Each main wheel of a light unmanned aircraft turns on two tapered roller bearings on a fixed axle. Something has to pass the clamping force of the axle's end screw to the outer bearing and hold a fairing bracket clear of the wheel.

Requirements, measured outward from the outer face of the bearing's inner ring:

- The ring has a 25 mm bore, and its face is about 36 mm across; with its rollers it measures 42.6 mm. Beyond the face everything turns.
- The axle ends 0.5 mm inside the ring's face, so it doesn't take the clamp.
- The bracket's inner face lies at 38.2 mm.
- An M10 screw runs through the middle into the axle and pulls with up to 25 kN.
- Wet grass, grit and salt air.
- Needed: 24 a year.

The clamp has to go through the inner ring alone, so the part is a plain sleeve that stands on that ring. Its outside is 32 mm, which keeps it about 2 mm inside the edge of the ring's face and clear of everything that turns.

The bore is 11 mm, normal clearance for M10. The ring's bore has a chamfer of up to about 1 mm, so it bears from 27 mm outward. Between that and the sleeve's 31 mm end face, inside the edge chamfer, 182 mm² bear. At 25 kN that is 137 MPa, two thirds of the 205 MPa yield of 304 stainless. The body itself sees only 35 MPa.

Length is the one size that matters: 38.2 mm, with both ends square, or the ring would be clamped crooked. That suits turning from bar in two set-ups. Stainless needs no coating that could creep under the clamp or chip in grit. The outer edges have 0.5 mm chamfers.

The part in FreeCAD (millimetres):

```python
"""Axle cap."""

import FreeCAD as App
import Part
from FreeCAD import Vector

CLEARANCE = {3: 3.4, 4: 4.5, 4.2: 4.8, 5: 5.5, 6: 6.6, 8: 9, 10: 11, 12: 13.5}


def turned(*points):
    """The half section (radius, height) of a turned piece."""
    corners = [Vector(r, 0, z) for r, z in points]
    return Part.Face(Part.makePolygon(corners + corners[:1]))


def sleeve(bore, outside, length):
    r = outside / 2
    section = turned((bore / 2, 0), (r - 0.5, 0), (r, 0.5), (r, length - 0.5), (r - 0.5, length), (bore / 2, length))
    return section.revolve(Vector(0, 0, 0), Vector(0, 0, 1), 360)


RIM_HALF = 33
SPACER_D = 32
WHEEL_FLOAT = 0.05
CONE_FACE = RIM_HALF + WHEEL_FLOAT / 2
WHEEL_Y = 670
STAY_THICK = 2
STAY_Y = 743.2


def make_axle_cap():
    return sleeve(CLEARANCE[10], SPACER_D, STAY_Y - STAY_THICK - WHEEL_Y - CONE_FACE)


result = make_axle_cap()
Part.show(result)
```
